Background: in a hand-held dispenser a small steel pawl must be nudged into a ratchet at each press and click back out afterwards. This spring does the nudging.
- Datum: centre of a fixed post, 2.5 mm in diameter, that holds the spring.
- Second post: 2.0 mm in diameter, centre 2.4 mm left and 4.5 mm below, for the spring to lean on.
- Pawl: its back is 4.1 mm right and about 19 mm below the datum when held out. It moves about 1 mm further right when engaged, and slides 6.5 mm down and up past the spring.
- Force: contact at all times, but under 1 N of drag as the pawl clicks back.
- Room: 3.2 mm across, between two ribs.
- Assembly: dropped over the posts, without screws or glue.
- 3,000 a year.

A leaf suits the flat 3.2 mm gap, where a coil with its seats would be awkward. It is sheared from 301 spring strip, 0.15 × 3 mm, and formed on a multi-slide.

An eye of 220° grips the post. From it a 5 mm leg runs down against the second post, which stops the eye from turning. A knee of 34.8° then sends a 14 mm leg across to the pawl. The program draws the leaf free, as it is formed. With a knee of 21.8° it would only touch the pawl when that is held out, and fall 1 mm short when the pawl is in. The further 13° puts the free end about 3 mm further right, so that the leaf still presses when the pawl is in. The end is held back to the left by as much while the leaf is dropped over the posts, so that it lands behind the pawl.

The long leg keeps the force soft. The leaf turns on the eye's post and leans on the second, so the 4.5 mm between them bends too. Its rate is about 3 × 190,000 × 0.00084 / (14.5² × (14.5 + 4.5)) = 0.12 N/mm. With 3 mm of preload it presses with 0.36 N when the pawl is held out, and with 0.24 N when it is in. Friction and the slope of the teeth about double the push at most, so the drag stays under 1 N. The stress is highest with the pawl held out, at about 460 MPa, of which the 1 mm swing makes 155; spring-hard 301 takes that.

The end turns back by 35°, so the pawl slides on a rounded bend and not on a sheared edge. Bends have a 1.25 mm inside radius, eight times the thickness.

The part in CadQuery (millimetres):

```python
"""Pawl spring, drawn free, as formed; the held-out pawl presses its end back by about 3 mm."""

import math

import cadquery as cq

LEAF_T = 0.15
LEAF_W = 3
LEAF_R = 1.25
LEAF_TAIL = 0.5
LEAF_EYE = 220
LEAF_LEGS = (5, 14, 1.5)
LEAF_BENDS = (34.8, -35)

radius = LEAF_R + LEAF_T / 2


def polar(length, angle):
    """Point at a distance and an angle in degrees from the origin."""
    a = math.radians(angle)
    return length * math.cos(a), length * math.sin(a)


# The eye runs anticlockwise and ends on -x, heading down
eye_start = 180 - LEAF_EYE
x, y = polar(radius, eye_start)
dx, dy = polar(1, eye_start + 90)
tail = (x - dx * LEAF_TAIL, y - dy * LEAF_TAIL)

path = (
    cq.Workplane("XY")
    .moveTo(*tail)
    .lineTo(x, y)
    .threePointArc(polar(radius, 180 - LEAF_EYE / 2), (-radius, 0))
)
heading = -90
for leg, bend in zip(LEAF_LEGS, (*LEAF_BENDS, 0)):
    path = path.polarLine(leg, heading)
    if bend:
        chord = 2 * radius * math.sin(math.radians(abs(bend) / 2))
        path = path.tangentArcPoint(polar(chord, heading + bend / 2))
        heading += bend

result = (
    cq.Workplane(cq.Plane(origin=(*tail, 0), xDir=(0, 0, 1), normal=(dx, dy, 0)))
    .rect(LEAF_W, LEAF_T)
    .sweep(path.wire())
)
```
